When a rail guide arm swings down, this piece stops it and gives a draw latch something to pull on. Depths are from the arm's centre line through its pivot, widths from its mid-plane.

- Welded between the legs of the arm's channel: 27 mm apart inside, lower edges 22.5 mm deep.
- A tube slides along the arm. Its two lips lie 22.7 to 24.7 mm deep, with a 14 mm gap between them, and must pass.
- Stops on the edges of two fixed cheeks: 28 mm deep, 25 to 30 mm out on each side.
- Stowed, the two right-hand arms stand on the tops of the same cheeks with this piece's lower edge, 48 mm deep.
- Latch loop: 4 mm wire, 42 mm out on one side. Unstretched, its inner edge reaches 35.0 mm deep; it needs 0.4 mm of draw. The latch is rated 3 kN.
- The stop takes 4.7 kN, shared by both cheeks.
- 240 a year, used outdoors.

Everything lies in one plane, so the hook is a flat 8 mm plate, laser cut and tumbled. S355 leaves margin for knocks.

The heel is 27 mm wide, fills the channel and is welded there. It ends 22 mm deep, just above the tube's lips. A waist 12 mm wide passes through the gap with 1 mm on each side, 0.5 mm where the 2 mm radii under the heel meet the lips, and takes 4700 / (12 x 8) = 49 MPa.

Below the lips the plate widens into a bar, 28 to 48 mm deep, whose upper edge meets both cheeks. Each cheek pushes with 2.35 kN, 21.5 mm from the waist. That bends the 20 mm deep bar to 95 MPa.

On the latch side the bar runs out to 52 mm. A 6 mm slot, open at the lower edge, takes the loop's wire. Its floor lies 35.4 mm deep, so the closed loop is stretched by 0.4 mm and holds the arm without rattle. It pulls 14.5 mm outside the nearer cheek, which bends the waist: at the latch's rated 3 kN to 3000 x 14.5 / (8 x 12² / 6) = 227 MPa, the highest stress in the hook. S355 yields at 355 MPa.

CAD program (build123d, mm):

```python
"""Arm hook. Its heel is welded between the legs of the arm's channel. Swung down, its bar stops on both cheeks, and the draw latch's loop pulls it against them."""

from build123d import *

LEAD_IN = 0.5
BEAM_TUBE = (60, 60, 4, 6)
PIVOT_X = 455
CHEEK_R = 28
ROOT_W = 35
ROOT_H = 45
ROOT_T = 4
HOOK_T, HOOK_DEPTH, HOOK_REACH, HOOK_WAIST, HOOK_HEEL = 8, 48, 52, 12, 18
TOGGLE_X = 450
TOGGLE_RISE = 12
LOOP_AT = (-42, -5)
LOOP_L = 84
LOOP_WIRE = 4
LOOP_DRAW = 0.4
HOOK_SEAT = TOGGLE_X + LOOP_AT[0] + LOOP_L + LOOP_DRAW - LOOP_WIRE / 2 - PIVOT_X

inner, waist, heel = ROOT_W / 2 - ROOT_T, HOOK_WAIST / 2, LEAD_IN - ROOT_H / 2
half = [(inner, heel + HOOK_HEEL), (inner, heel), (waist, heel), (waist, -CHEEK_R)]
bar = [(HOOK_REACH, -CHEEK_R), (HOOK_REACH, -HOOK_DEPTH), (-BEAM_TUBE[0] / 2, -HOOK_DEPTH), (-BEAM_TUBE[0] / 2, -CHEEK_R)]
with BuildPart() as part:
    with BuildSketch() as sketch:
        Polygon(*[(-x, y) for x, y in half], *bar[::-1], *half[::-1], align=None)
        fillet([v for v in sketch.vertices() if abs(v.X) == waist or v.Y == -HOOK_DEPTH], 2)
        with Locations((BEAM_TUBE[0] / 2 + TOGGLE_RISE, -HOOK_DEPTH)):
            SlotOverall(2 * (HOOK_DEPTH - HOOK_SEAT), LOOP_WIRE + 2, rotation=90, mode=Mode.SUBTRACT)
    extrude(amount=HOOK_T / 2, both=True)

result = part.part
```
